- Connects the output ring of a strain-wave gear to a hollow steering spindle and holds a cable tube in the middle.
- Datum: z = 0 at the top face of the steering bearing.
- Bearing inner ring: 40 to 52 diameter, to be clamped from above. The outer ring, also level with z = 0, must stay free.
- Spindle: bore 20, top at z = -0.2. Four M5 screws come up through 5.5 holes on a 31 circle, with a 4 mm dowel on the same circle, midway between two of them and with 0.05 of play in the spindle.
- Gear ring: 60 outside, underside at z = 10, to be centred by its outside. Six M3 threads on a 53 circle, open downward.
- Housing round it: opening 60.5 up to z = 3, bore 64 above.
- Motor shaft: ends at z = 9.7, with a clip 19.6 across.
- Cable tube: 12 outside, 8 inside, upright on the axis. Its lowest 9 are 12.03 across, for a press fit.
- Torque: 20 N m peak. Greased, enclosed. 1,600 a year.

Everything here is concentric, so it is turned from C45, then drilled, reamed and tapped.

A short spigot enters the spindle's 20 bore. Above it a hub of 46 lands on the bearing's inner ring. Because the spindle stops 0.2 short, the M5 screws pull the flange onto the ring and clamp it. Those threads are 10 deep. The screws stand in clearance holes, so friction on the ring carries the torque. With 5 kN of preload in each screw, a friction of 0.1 and a mean radius of 21.5, it holds 4 x 5,000 x 0.1 x 0.0215 = 43 N m against 20. The dowel bears only if that slips.

The hub stays at 46 up to z = 4, which leaves room outside it for the heads of the M3 screws. They hold the gear ring from below and clear the fixed outer ring by 1 mm. From there the flange widens to 63, inside the 64 bore, and a rim 2.5 high centres the gear ring.

A recess 25 wide and 1 deep clears the shaft's end by 0.7. The tube is pressed into a seat 9 long.

The model, in CadQuery:

```python
"""Output flange. Z counts from the floor under the product: the brief's z = 0 lies at 158 here."""

import math
import cadquery as cq

CLOSE = 0.02
SPINDLE_BORE = 20
SPINDLE_PCD = 31
SHOULDER_D = 46
RING_Z = 148
RING_W = 10
RING_TOP = RING_Z + RING_W
UNIT_BORE = 64
SPLINE_Z = 168
SPLINE_T = 6
SPLINE_D = 60
SPLINE_PCD = 53
PIN_FIT = 0.01  # the dowel, m6, hangs from this flange: its seat is reamed so much under size, to grip it
DOWEL_SEAT_D = 4 - PIN_FIT
TUBE_D = 12
TUBE_BORE = 8
CLEAR = {2.5: 2.9, 3: 3.4, 4: 4.5, 5: 5.5, 6: 6.6}


def outline(points):
    """The corners of a closed profile. A third number chamfers that corner."""
    corners = []
    for before, point, after in zip(points[-1:] + points[:-1], points, points[1:] + points[:1]):
        x, y = point[:2]
        if len(point) == 2:
            corners.append((x, y))
            continue
        for end in (before, after):
            share = point[2] / math.dist((x, y), end[:2])
            corners.append((x + share * (end[0] - x), y + share * (end[1] - y)))
    return corners


def turn(points):
    """Revolves a profile of (radius, z) about Z."""
    return cq.Workplane("XZ").polyline(outline(points)).close().revolve(360, (0, 0), (0, 1))


FLANGE_Z = SPLINE_Z - SPLINE_T


def make_output_flange():
    """Joins the circular spline, which it centres by its ground outside, to the spindle, and carries the cable tube."""
    pilot, spline, rim, low, top = (SPINDLE_BORE - CLOSE) / 2, (SPLINE_D + CLOSE) / 2, UNIT_BORE / 2 - 0.5, RING_TOP - 2.5, SPLINE_Z + 2.5
    seat, recess = TUBE_D / 2, SPLINE_Z - 1
    flange = turn([
        (TUBE_BORE / 2, low, 1), (pilot, low, 0.4), (pilot, RING_TOP),
        (SHOULDER_D / 2, RING_TOP, 0.3), (SHOULDER_D / 2, FLANGE_Z),
        (rim, FLANGE_Z, 0.4), (rim, top, 0.3), (spline, top, 0.4), (spline, SPLINE_Z),
        (12.5, SPLINE_Z), (12.5, recess), (seat, recess, 0.4), (seat, RING_TOP), (TUBE_BORE / 2, RING_TOP),
    ])
    return (
        flange.copyWorkplane(cq.Workplane("XY", origin=(0, 0, SPLINE_Z)))
        .polarArray(SPINDLE_PCD / 2, 45, 360, 4)
        .hole(5, SPLINE_Z - RING_TOP)
        .pushPoints([(SPINDLE_PCD / 2, 0)])
        .hole(DOWEL_SEAT_D, SPLINE_Z - RING_TOP)
        .polarArray(SPLINE_PCD / 2, 0, 360, 6)
        .hole(CLEAR[3], SPLINE_T)
    )


result = make_output_flange()
```
